Design the pin for the two large joints of a demolition arm. It sits in two cheeks, each 12 mm thick with a 35 mm bore, whose inner faces are 100 mm apart. Between them turns a tube, 99 mm long, with a greased bronze bush of 35 mm bore and 30 mm length at each end. The joint force reaches 36 kN, with hammering from a breaker. The pin must not turn in the cheeks: a 6 mm thick tab on the left cheek's outer face has a straight edge 20.5 mm from the axis. On the right, a cap of 50 mm diameter and 8 mm thickness is held by an M12 x 25 bolt on a 2.5 mm washer pair. Fitters draw the pin out to the left. Dust and water are constant. 300 a year.

Half of the 36 kN enters at each cheek and leaves at the middle of each bush, 21.5 mm further in. That bends the pin with 387 N m, or about 92 MPa in a 35 mm shank. 42CrMo4 has plenty in hand against the breaker's blows, and its surface can be induction-hardened and ground to run in the bronze.

The shank is 34.94 mm, so it slides in by hand. A head of 50 mm diameter and 7 mm thickness stops it on the left. A flat milled 20 mm from the axis lies 0.5 mm from the tab, which keeps the pin from turning; the wear then stays in the greased bushes.

The cheeks measure 124 mm over their outer faces, and the shank is 124.8 long. The cap therefore tightens on the pin's end and doesn't squeeze the cheeks together.

The M12 hole is 26 mm deep. The bolt uses 14.5 mm of it, and the hole ends before the section where the bending is greatest.

The part in build123d (millimetres):

```python
"""Joint pin."""

import math
from functools import cache
from build123d import *

CHEEK_T = 12
RING_T = 6
SECOND_Y = 50
MAIN_PIN = 35
PIN_HEAD_D = 50
PIN_FLAT = 20
PIN_PLAY = 0.06
END_PLAY = 0.8
RIGHT_THROUGH = 1500


def outline(*corners):
    """A face through corners (x, y), rounded corners (x, y, radius) and lobes."""
    nodes = [(Vector(*c[:2]), *(*c[2:], 0, 0)[:2]) for c in corners]
    if sum(a[0].cross(b[0]).Z for a, b in zip(nodes, nodes[1:] + nodes[:1])) < 0:
        nodes.reverse()
    runs = []
    for (a, _, ra), (b, _, rb) in zip(nodes, nodes[1:] + nodes[:1]):
        out = (b - a).normalized().rotate(Axis.Z, -90 - math.degrees(math.asin((rb - ra) / (b - a).length)))
        runs.append([a + out * ra, b + out * rb, out.rotate(Axis.Z, 90)])
    edges = []
    for k, (_, radius, wrap) in enumerate(nodes):
        before, after = runs[k - 1], runs[k]
        setback = radius * math.tan(math.radians(before[2].get_angle(after[2])) / 2)
        before[1], after[0] = before[1] - before[2] * setback, after[0] + after[2] * setback
        if radius or wrap:
            edges.append(Edge.make_tangent_arc(before[1], before[2], after[0]))
    face = Face(Wire(edges + [Edge.make_line(a, b) for a, b, _ in runs]))
    return face if face.normal_at().Z > 0 else -face


def oblong(xs, ys, radius=0):
    return outline((xs[0], ys[0], radius), (xs[1], ys[0], radius), (xs[1], ys[1], radius), (xs[0], ys[1], radius))


def plate(face, thickness, plane=Plane.XY, mode=Mode.ADD):
    extrude(plane * face, thickness, dir=plane.z_dir, mode=mode)


def through(face, plane=Plane.XY, mode=Mode.SUBTRACT):
    """Cuts a window right through the piece, or with Mode.INTERSECT trims the piece to the face."""
    plate(face, 2 * RIGHT_THROUGH, plane.offset(-RIGHT_THROUGH), mode)


def drill(d, *points, plane=Plane.XY, depth=None):
    with Locations(*[plane.location * Pos(*p) for p in points]):
        Hole(d / 2, depth or RIGHT_THROUGH)


def spin(*profile, plane=Plane.XY, mode=Mode.ADD):
    """Revolves a half section (radius, height) about the plane's normal."""
    revolve(plane * (Plane.XZ * outline(*profile)), Axis(plane.origin, plane.z_dir), mode=mode)


def main_pin(grip):
    """A pin along -z whose head has a flat for the lock tab; a screwed cap closes the far end."""
    shank, head, end = (MAIN_PIN - PIN_PLAY) / 2, PIN_HEAD_D / 2, -grip - END_PLAY
    with BuildPart() as pin:
        spin((0, end), (shank - 1, end), (shank, end + 1), (shank, 0), (head, 0), (head, RING_T), (head - 1, RING_T + 1), (0, RING_T + 1))
        through(oblong((PIN_FLAT, head + 1), (-head, head)))
        drill(12, (0, 0), plane=Plane.XY.offset(end), depth=26)
    return pin.part


@cache
def make_joint_pin():
    return main_pin(2 * (SECOND_Y + CHEEK_T))


result = make_joint_pin()
```
